- Insulates one coil side from the iron of a motor's stator slot. The winding is fed from a 560 V inverter link.
- The slot, measured from the motor's axis: straight sides from radius 39.6 mm, 7.06 mm wide, to a floor at radius 53 mm, 11.8 mm wide, with 1.5 mm corner radii. The core is 156 mm long.
- The slot's mouth, towards the axis, is closed by a separate insulating piece whose sides lie inside this part.
- 53 mm² of round copper wire must go in, so every tenth of a millimetre counts.
- The wire leaves both ends of the core and must not creep over to the end face.
- Winding temperature up to 150 °C; soaked in varnish afterwards.
- 21,600 a year.

The slot has to stay roomy for copper, so this is a thin skin that follows its walls: a U-shaped channel of 0.35 mm PPSU, open towards the axis. Film that is hot-formed to the slot's shape keeps its corners and slides in without folding. It is formed as a long channel and cut off at 162 mm. That leaves 3 mm standing out at each end of the core as the creepage path from wire to end face.

The outside takes the slot's own taper and its 1.5 mm floor radii, so no air is trapped behind it and the coil's heat has a short way into the iron. The legs run up to radius 39.6 mm, where the straight sides end, so the closing piece can lap them from inside. PPSU stays stiff at the winding's 150 °C.

The model, in FreeCAD:

```python
"""Slot liner."""

import math
import FreeCAD as App
import Part
from FreeCAD import Vector

CORE_L = 156
SLOTS = 18
TOOTH = 6.8
SLOT_LIP = 38.9
SLOT_TOP = 39.6
SLOT_FLOOR = 53
SLOT_R = 1.5
SLOT_PITCH = 360 / SLOTS
LINER_T = 0.35
CUFF = 3


def slope(angle):
    return math.tan(math.radians(angle))


def slot_half(x, inset=0.0):
    """Half the width of a slot between parallel teeth, x from the axis."""
    return x * slope(SLOT_PITCH / 2) - (TOOTH / 2 + inset) / math.cos(math.radians(SLOT_PITCH / 2))


def slot_solid(start, length, inset=0.0):
    """A slot along +X from start to its floor, inset from the iron."""
    floor = SLOT_FLOOR - inset
    points = [
        Vector(start, -slot_half(start, inset), 0),
        Vector(floor, -slot_half(floor, inset), 0),
        Vector(floor, slot_half(floor, inset), 0),
        Vector(start, slot_half(start, inset), 0),
    ]
    slot = Part.Face(Part.makePolygon(points + points[:1])).extrude(Vector(0, 0, length))
    corners = [
        e for e in slot.Edges
        if abs(e.CenterOfMass.x - floor) < 1e-4 and abs(e.CenterOfMass.z - length / 2) < 1e-4
    ]
    return slot.makeFillet(SLOT_R - inset, corners)


LINER_L = CORE_L + 2 * CUFF

outside = slot_solid(SLOT_TOP, LINER_L)
inside = slot_solid(SLOT_LIP, LINER_L, LINER_T)
liner = outside.cut(inside)

result = liner
Part.show(result)
```
